- Needed: 400 a year, to close the open end of a robot's shoulder housing and protect the motor's brake and encoder.
- Datum: the joint's axis and the housing's end face, heights measured outward.
- The end face is round, 195 mm outside and 180 mm inside, with four M5 threads on a 176 mm circle, opposite the motor's four flats. Each thread is in a boss 18 mm across, flush with the face, that reaches into the opening.
- The motor projects from the housing: 130 mm square, corners cut to 160 across, up to 29 mm high; then 90 mm round up to 63 mm.
- It moves with the turret and carries no load; spatter and dust strike it.
- The motor must be reachable with hand tools.

A round cover over a stepped motor can follow the motor's shape. It is 194 mm across at the rim, 182 mm at 56 mm up, and closes to a 138 mm crown at 78 mm. The sides lean enough to draw from a sand mould without further draft. A356 with 4 mm walls keeps it light.

The inside of the crown is at 74 mm, 11 mm over the encoder. The tight place is at the screws: they lie opposite the motor's flats, and the cast walls round their recesses reach inward. With recesses 26 mm wide, these walls still pass the motor by 4.9 mm at the top of its square part.

The recesses keep the M5 heads inside the outline and open outward for the key. Under each head are 8 mm of metal, spot-faced. The rim is faced after casting.

The part in build123d (millimetres):

```python
"""Shoulder dome."""

import math
from functools import cache
from typing import NamedTuple
from build123d import *

STOCK = 2.5  # machining stock on castings
SHOULDER_DOME = (194, 182, 138, 56, 78, 176, 5, 26)  # diameters at foot, shoulder and crown; heights; screw circle, screw, scallop
COVER_WALL = 4
WAYS = {"+X": (1, 0, 0), "-X": (-1, 0, 0), "+Y": (0, 1, 0), "-Y": (0, -1, 0), "+Z": (0, 0, 1), "-Z": (0, 0, -1)}
PITCH = {2: 0.4, 2.5: 0.45, 3: 0.5, 4: 0.7, 5: 0.8, 6: 1, 8: 1.25, 10: 1.5, 12: 1.75, 16: 2}
CLEAR = {2.5: 2.9, 3: 3.4, 4: 4.5, 5: 5.5, 6: 6.6, 8: 9, 10: 11}
TAP_DRILL = {2.5: 2.05, 3: 2.5, 4: 3.3, 5: 4.2, 6: 5, 8: 6.8, 10: 8.5, 12: 10.2, 16: 14}


def face(way, x=0, y=0, z=0):
    """A face through that point, looking that way. Its first axis is x, or y where it looks along x."""
    return Plane((x, y, z), x_dir=(0, 1, 0) if way[1] == "X" else (1, 0, 0), z_dir=WAYS[way])


def polar(r, angle):
    return r * math.cos(math.radians(angle)), r * math.sin(math.radians(angle))


def ring(circle, count, first=None):
    """A bolt circle, with its holes half a step off the axes unless the first one's angle is given."""
    return [polar(circle / 2, (180 / count if first is None else first) + k * 360 / count) for k in range(count)]


def outline(*corners):
    """A flat shape through corners (u, v), or (u, v, radius) where they are rounded."""
    points, path = [Vector(c[0], c[1]) for c in corners], []
    for k, (c, p) in enumerate(zip(corners, points)):
        a, b = (points[k - 1] - p).normalized(), (points[(k + 1) % len(points)] - p).normalized()
        r, half = c[2] if len(c) > 2 else 0, math.radians(a.get_angle(b)) / 2
        path.append([p + a * (r / math.tan(half)), p + (a + b).normalized() * (r / math.sin(half) - r), p + b * (r / math.tan(half))] if r else [p])
    edges = []
    for here, there in zip(path, path[1:] + path[:1]):
        if len(here) > 1:
            edges.append(Edge.make_three_point_arc(*here))
        edges.append(Edge.make_line(here[-1], there[0]))
    shape = Face(Wire(edges))
    return shape if shape.normal_at().Z > 0 else -shape


def disc(d, at=(0, 0)):
    return Face(Wire.make_circle(d / 2, Plane((*at, 0))))


def turned(*corners, on=Plane.XY):
    """A round body about the plane's normal, from corners (radius, height) or (radius, height, fillet)."""
    return on * Solid.revolve(Plane.XZ * outline(*corners), 360, Axis.Z)


def prism(shape, low, high, on=Plane.XY):
    return on * Solid.extrude(Pos(0, 0, low) * shape, (0, 0, high - low))


class Facing(NamedTuple):
    """All that stands over the face within the shape is taken off."""
    name: str
    face: Plane
    shape: Face
    over: float = 8


class Pocket(NamedTuple):
    name: str
    face: Plane
    shape: Face
    depth: float
    over: float = 0


class Seat(NamedTuple):
    """A round step. A fit is H7 and has a lead-in at the depth given as its mouth, unless that lies over the face."""
    name: str
    face: Plane
    d: float
    depth: float
    at: tuple = (0, 0)
    over: float = 0
    mouth: float = None


class Groove(NamedTuple):
    """A ring between two radii, in the floor of a step that is so deep."""
    name: str
    face: Plane
    inner: float
    outer: float
    depth: float
    step: float


class LeadIn(NamedTuple):
    """The chamfer of a fit that is bored from its other end, in line with another."""
    name: str
    face: Plane
    d: float
    at: tuple = (0, 0)
    mouth: float = 0


class Holes(NamedTuple):
    """Drilled, tapped or reamed to that depth; head is the diameter and depth of a counterbore, which may start over the face."""
    name: str
    face: Plane
    points: list
    d: float
    depth: float
    how: str = "drill"
    through: bool = True
    head: tuple = None
    over: float = 0
    fine: float = None  # the pitch, where it isn't the coarse one
    reach: float = None  # how far the tap drill goes on, to open a passage


LEAD_IN = 0.5


def tap_drill(cut):
    return cut.d - cut.fine if cut.fine else TAP_DRILL[cut.d]


def machine(cuts):
    """Takes the features off the part that is being built."""
    for cut in cuts:
        if isinstance(cut, Facing):
            tools = [prism(cut.shape, 0, cut.over, cut.face)]
        elif isinstance(cut, Pocket):
            tools = [prism(cut.shape, -cut.depth, cut.over, cut.face)]
        elif isinstance(cut, Groove):
            tools = [turned((cut.inner, -cut.depth), (cut.outer, -cut.depth), (cut.outer, -cut.step), (cut.inner, -cut.step), on=cut.face)]
        elif isinstance(cut, LeadIn):
            tools = [cut.face * turned((0, -2 * LEAD_IN), (cut.d / 2 - LEAD_IN, -2 * LEAD_IN), (cut.d / 2 + LEAD_IN, 0), (0, 0))]
        elif isinstance(cut, Seat):
            r = cut.d / 2
            rim = [(r, cut.over)] if cut.mouth is None else [(r, -cut.mouth - LEAD_IN), (r + LEAD_IN, -cut.mouth)]
            tools = [cut.face * Pos(*cut.at) * turned((0, -cut.depth), (r, -cut.depth), *rim, (0, rim[-1][1]))]
        else:
            r, steps = cut.d / 2, [(0, -cut.depth)]
            if cut.how == "tap" and not cut.through:
                bottom = -(cut.reach or cut.depth + 2 * PITCH[cut.d])
                steps = [(0, bottom), (tap_drill(cut) / 2, bottom), (tap_drill(cut) / 2, -cut.depth)]
            rim = [(r, -cut.head[1]), (cut.head[0] / 2, -cut.head[1]), (cut.head[0] / 2, cut.over)] if cut.head else [(r, cut.over)]
            hole = turned(*steps, (r, -cut.depth), *rim, (0, cut.over))
            tools = [cut.face * Pos(*p) * hole for p in cut.points]
        add(tools, mode=Mode.SUBTRACT)


def scallop(point, toward, width, low, high):
    """The drafted notch in which a cover's screw sits, open toward that angle."""
    with BuildPart() as notch:
        with BuildSketch(Plane.XY.offset(low)):
            with Locations(Pos(*point) * Rot(0, 0, toward) * Pos(20, 0)):
                SlotCenterToCenter(40, width)
        extrude(amount=high - low, taper=-2)
    return notch.solid()


def cover_shell(outside, inside, screws, toward, width, seat, high):
    """The body and the room of a cast cover with its rim on z = 0, and a scallop for each screw."""
    with BuildPart() as room:
        add(inside)
        add([scallop(p, a, width + 2 * COVER_WALL, -STOCK - 1, high + 1) for p, a in zip(screws, toward)], mode=Mode.SUBTRACT)
    with BuildPart() as cover:
        add(outside)
        add([scallop(p, a, width, seat + 1.6, high + 1) for p, a in zip(screws, toward)], mode=Mode.SUBTRACT)
    return cover.solid(), room.solid()


def cover_cuts(shape, screws, screw, seat):
    return [
        Facing("rim", face("-Z"), shape),
        Holes("screw holes", face("-Z"), [(x, -y) for x, y in screws], CLEAR[screw], seat + 2),
        Holes("screw seats", face("+Z", z=seat + 2), screws, 2 * screw + 2, 2, "spot face", over=1),
    ]


DOME_SEAT = 8


@cache
def dome_shell(dome):
    foot, shoulder, crown, rise, high, circle, screw, width = dome
    shell = [turned((0, -STOCK), (foot / 2 - w, -STOCK), (shoulder / 2 - w, rise - w / 3, 14 - w), (crown / 2 - w / 3, high - w, 14 - w), (0, high - w)) for w in (0, COVER_WALL)]
    return cover_shell(*shell, ring(circle, 4, 0), (0, 90, 180, 270), width, DOME_SEAT, high)


def dome_cuts(dome):
    return cover_cuts(disc(dome[0] + 4), ring(dome[5], 4, 0), dome[6], DOME_SEAT)


shell = dome_shell(SHOULDER_DOME)
cuts = dome_cuts(SHOULDER_DOME)

with BuildPart() as cover:
    add(shell[0])
    add(shell[1], mode=Mode.SUBTRACT)
    machine(cuts)

result = cover.part
```
